Make the large pulley of a belt drive in a robot's elbow: it must turn a hollow 60 mm shaft at half the speed of a motor that has a 24-tooth HTD 5M pulley with side flanges. From the shaft bearing's rear face as datum, the shaft reaches to 23 mm and has two flats, 90° apart, from 2 to 10 mm, and the 9 mm wide belt runs between 13.25 and 22.25 mm; the bearing's inner ring is about 65 mm across and its outer ring stands still. The peak torque is 2.6 N m at up to 2750 rpm, in a closed dry cover, and 400 are needed a year.

Half speed from 24 teeth means 48, which gives a tip diameter of 75.3 mm. Over a 60 mm bore that leaves about 5.5 mm of metal under the grooves. The belt pulls with only 2.6 / 0.038 = 68 N, so aluminium 6061 is strong enough and keeps the spinning mass low. It is turned from tube, since most of a solid bar would end as chips, and the grooves are milled.

The toothed face is 10.5 wide for the 9 mm belt. It needs no flanges, because those on the motor's pulley already guide the belt, and the belt can slide on from the rear.

A 70 mm hub carries the teeth back from the bearing to the belt's plane. Its first millimetre is reduced to 64, so it touches the inner ring only. Two M4 set screws, 6 mm from that end, press on the shaft's flats.

The model, in CadQuery:

```python
"""J4 shaft pulley."""

from math import pi
import cadquery as cq

BELT_PITCH = 5
PITCH_LINE = 0.57
GROOVE_D, GROOVE_DEPTH = 3.2, 2.1
PULLEY_BOSS, PULLEY_FLANGE, PULLEY_FACE = 1, 1.5, 10.5
J4_SHAFT_TEETH = 48
J4_REAR = 84
J4_PULLEY_X = 74  # where the motor's pulley begins; this one begins at J4_REAR, the bearing's rear face, which is z = 0 below


def pulley_d(teeth):
    return teeth * BELT_PITCH / pi - 2 * PITCH_LINE


J4_JOURNAL, J4_HUB = 60, J4_REAR - J4_PULLEY_X + PULLEY_BOSS + PULLEY_FLANGE

bore_r = J4_JOURNAL / 2
rim_r = pulley_d(J4_SHAFT_TEETH) / 2
top = J4_HUB + PULLEY_FACE
c = 0.3  # lead-in at each end and each rising shoulder

body = (
    cq.Workplane("XZ")
    .polyline([
        (bore_r, 0), (32 - c, 0), (32, c), (32, 1),
        (35 - c, 1), (35, 1 + c), (35, J4_HUB),
        (rim_r - c, J4_HUB), (rim_r, J4_HUB + c), (rim_r, top - c), (rim_r - c, top),
        (bore_r, top),
    ])
    .close()
    .revolve(360, (0, 0, 0), (0, 1, 0))
)

# Belt grooves: radial slots, open at the rim
groove_r = rim_r - GROOVE_DEPTH + GROOVE_D / 2
grooves = (
    cq.Workplane("XY", origin=(0, 0, J4_HUB))
    .polarArray(1.1 * groove_r, 0, 360, J4_SHAFT_TEETH)
    .slot2D(0.2 * groove_r + GROOVE_D, GROOVE_D)
    .extrude(PULLEY_FACE)
)

# M4 set screws through the hub, on +X and +Y
screw_x = cq.Workplane("YZ", origin=(0, 0, 6)).circle(4 / 2).extrude(40)
screw_y = cq.Workplane("XZ", origin=(0, 0, 6)).circle(4 / 2).extrude(-40)

result = body.cut(grooves).cut(screw_x).cut(screw_y)
```
